On top of a robot's arm housing, a corrugated hose of 54 mm outside diameter has to slide lengthwise as the wrist moves. This part is the lower half of its guide. A separate cap closes the upper half and takes its bore from yours.

The housing offers a flat milled pad with two M6 threads, 88 mm apart across the hose. The hose's centre line must lie 53 mm above that pad. The same two screws come down through the cap, through this part and into the pad. They must be tightened fully without pinching the hose. Expect about 50 N of drag along the hose, with dust and oil mist. We build 1,200 robots a year, with one guide each.

Sliding contact, a light load and 1,200 pieces a year point to an injection-moulded part. I use glass-filled polyamide, PA6-GF30.

The bore is 60 mm, which leaves 3 mm all round the hose. The part ends at the hose's centre line, so the half bore is open at the top and leaves the mould freely. The bore's edges at both ends are rounded to 2 mm, because the hose's corrugation would catch and wear on sharp ones. I ask the cap's designer for the same radius on the cap's half of the bore.

A solid block 53 mm high would sink and warp as it cools. I hollow it from below and keep walls of 3 mm, also under the bore. Two posts remain round the screw holes, over the full height. Into each a steel sleeve is moulded, 10 mm outside, 6.4 mm inside and 53 mm long, and knurled so that the plastic can't slip along it. The sleeves carry the screws' clamping force straight to the pad, so neither the shell nor the hose feels it. Posts of plastic alone, 12.8 mm across at the foot with a 7.6 mm hole, would be too weak for it: a fully tightened M6 screw of class 8.8 pulls with about 9 kN, and on the 83 mm² of such a foot that is 108 MPa, about the strength of moist PA6-GF30, so the posts would creep and the screws come loose. On the 46 mm² of a sleeve it is 194 MPa, well below the yield point of cold-drawn steel. The posts are 16 mm across at the foot, which leaves 3 mm of plastic round the sleeves.

The same force passes through the cap and would crush plain plastic there too. I ask the cap's designer for sleeves of the same section, 14 mm long, above mine, and for lugs of 16 mm instead of 14 mm to hold them.

The foot is 34 mm along the hose and 106 mm across. Drag of 50 N at 53 mm tips it with only 2.7 N m. The outside has 1° of draft, and the posts thicken toward the top so that they leave the core. The sleeves sit on pins in the mould, so their holes are straight.

The part in CadQuery (millimetres):

```python
"""Guide saddle."""

import cadquery as cq

BORE, WIDTH, SCREWS, HEIGHT = 60, 34, 88, 53
DRAFT = 1
SHELL = 3
LUG_R = 7
SLEEVE_D = 10  # a knurled steel sleeve, 10 x 6.4 x 53, is moulded into each post and bears the screw's force
MOUTH_R = 2  # the hose's corrugation slides over the bore's ends
CORNER_R = 6

length = SCREWS + 2 * (LUG_R + 2)
screw_points = [(0, -SCREWS / 2), (0, SCREWS / 2)]


def block(inset, height):
    """The saddle's outline, moved inward and drawn up from z = 0 with draft."""
    outline = (
        cq.Sketch()
        .rect(WIDTH - 2 * inset, length - 2 * inset)
        .vertices()
        .fillet(CORNER_R - inset)
    )
    return cq.Workplane("XY").placeSketch(outline).extrude(height, taper=DRAFT)


def hose(d):
    """A rod along the hose's axis."""
    return cq.Workplane("YZ", origin=(0, 0, HEIGHT)).circle(d / 2).extrude(WIDTH, both=True)


# The hollow under a saddle, which stands on z = 0
post = cq.Solid.makeCone(SLEEVE_D / 2 + SHELL, SLEEVE_D / 2 + SHELL + 0.5, HEIGHT)
posts = cq.Workplane("XY").pushPoints(screw_points).eachpoint(lambda loc: post.moved(loc))
core = block(SHELL, HEIGHT - SHELL).cut(hose(BORE + 2 * SHELL)).cut(posts)

# the holes that the sleeves fill
sleeves = cq.Workplane("XY").pushPoints(screw_points).circle(SLEEVE_D / 2).extrude(HEIGHT)

saddle = block(0, HEIGHT).cut(hose(BORE))
saddle = (
    saddle.edges()
    # the arcs whose middle is the bore's lowest point
    .filter(lambda e: abs(e.positionAt(0.5).z - (HEIGHT - BORE / 2)) < 0.1)
    .fillet(MOUTH_R)
)

result = saddle.cut(core).cut(sleeves)
```
